Each end of the robot's two removable steel bows is held in its socket by one M6 × 16 screw from above. The bow's tube is 22 mm across with a 2 mm wall, too thin for a thread that is undone in service. Give the screw something to bite in.

Measure from the tube's end. The screw's axis is at 25 mm. It passes the socket's 2.5 mm wall, then a 6.6 mm hole in the tube, and must pull the tube hard up against the socket. When the robot lands on its rollers, the tube also pushes along its axis with 0.6 kN, which the screw takes in shear. When the parking legs push their hardest, the tube pulls on the screw with 1.4 kN. The tube's first bend is far away. Four per robot, so 160 a year.

Two millimetres of wall hold only two turns of M6. A solid plug inside the tube gives the screw all the thread it can use.

It is turned from mild steel bar, which welds to the tube. At 17.8 mm across it slides into the 18 mm bore with 0.1 mm all round, and a 1 mm chamfer on the inner end helps it start. It sits flush with the tube's end, where the weld goes. With 40 mm of length, the screw at 25 mm has solid metal on both sides and stays clear of the weld's heat.

The M6 thread goes right across. It is drilled and tapped after welding, through the hole in the tube, so the two always line up. The 16 mm screw passes 4.5 mm of walls and bites about 11 mm, nearly two diameters. On its 20 mm², 600 N of shear is 30 MPa and 1,400 N of pull is 70 MPa.

The part in build123d (millimetres):

```python
"""Tube core. Welded into each end of a bow, and tapped for the socket's screw."""

from build123d import *

SOCKET_SCREW_Y = 240
CORE_D = 17.8
CORE_L = 40
STAND_ROOT = 215
CENTRED_DOWN = (Align.CENTER, Align.CENTER, Align.MAX)


def seat(at, out):
    """Where a screw's head bears; z points out of the work."""
    return Location(Plane(at, z_dir=out))


def outline(points, mode=Mode.ADD):
    """A polygon in the open sketch, whichever way round its corners are given."""
    points = list(points)
    area = sum(a[0] * b[1] - a[1] * b[0] for a, b in zip(points, points[1:] + points[:1]))
    Polygon(*(points if area > 0 else points[::-1]), align=None, mode=mode)


def profile(points, plane=Plane.XY, radius=0):
    with BuildSketch(plane) as sketch:
        outline(points)
        if radius:
            fillet(sketch.vertices(), radius)
    return sketch.sketch


def turn(points, mode=Mode.ADD):
    """Revolves (radius, z) corners about z."""
    revolve(profile(points, Plane.XZ), Axis.Z, mode=mode)


def drill(seats, d, depth, start=0):
    with Locations(*[s * Pos(0, 0, -start) for s in seats]):
        Cylinder(d / 2, depth, align=CENTRED_DOWN, mode=Mode.SUBTRACT)


CORE_TAP = seat((0, CORE_D / 2, SOCKET_SCREW_Y - STAND_ROOT), (0, 1, 0))

with BuildPart() as core:
    turn([(0, 0), (CORE_D / 2, 0), (CORE_D / 2, CORE_L - 1), (CORE_D / 2 - 1, CORE_L), (0, CORE_L)])
    drill([CORE_TAP], 6, CORE_D)

result = core.part
```
